A cross trainer's console sits on the mast's slanted top, and this part joins the two. Work in the plane of the slant, with the middle of the console as datum and y pointing up the slope.

The mast is a 60 mm steel tube cut at 45 degrees. Its end is an oval, 60 mm wide and 85 mm long, centred at y = -76. The part is welded to it. The console's flat back has four threaded M4 inserts, at x = ±38 mm and y = -74 and -30. Their screws come from below, with heads 7.6 mm across. Several thin leads with small plugs pass from the tube into the console, through a 24 mm opening at y = -74.

Someone may press on the console's top edge, at y = 122, with 100 N. The plate must stay hidden behind the console, which is 185 mm wide and reaches down to y = -108 at its lower corners and, as its lower edge is bowed, to y = -121 in the middle. Indoors; 20,000 a year.

Four screws beside a tube's end, and a hole for leads, need no more than a flat plate. It is blanked from 2.5 mm S235 strip with all its holes, and welds readily to the mast.

It is 94 mm wide and runs from y = -119 to -20, so it covers the tube's whole oval. The lower corners have a 40 mm radius and follow the tube's end. The upper ones have 8 mm.

The screw holes are 4.5 mm. The lower pair is 8 mm outside the tube's flanks, which leaves about 4 mm between tube and screw head for the weld.

When a hand presses on the console's top, the console tips over the plate's upper edge. The lower screws pull with 100 x 142/54 = 263 N, and the edge takes 363 N. That edge is 14 mm beyond the tube, so the plate bends with 5 N·m. This gives 51 MPa, well below yield.

CAD program (CadQuery, mm):

```python
"""Console plate."""

import cadquery as cq

SIDES = (-1, 1)

CONSOLE_PLATE, CONSOLE_PLATE_T, LEAD_HOLE = [(47, -119, 40), (47, -20, 8)], 2.5, (0, -74, 24)
CONSOLE_SCREWS = [(s * 38, y) for s in SIDES for y in (-74, -30)]

(half_width, y0, r0), (_, y1, r1) = CONSOLE_PLATE
thickness = CONSOLE_PLATE_T
x, y, d = LEAD_HOLE

result = (
    cq.Workplane("XY", origin=(0, y0, 0))
    .box(2 * half_width, y1 - y0, thickness, centered=(True, False, False))
    .edges("|Z").edges("<Y").fillet(r0)
    .edges("|Z").edges(">Y").fillet(r1)
    .faces(">Z").workplane(origin=(0, 0, 0))
    .pushPoints([(x, y)]).hole(d)
    .faces(">Z").workplane(origin=(0, 0, 0))
    .pushPoints(CONSOLE_SCREWS).hole(4.5)
)
```
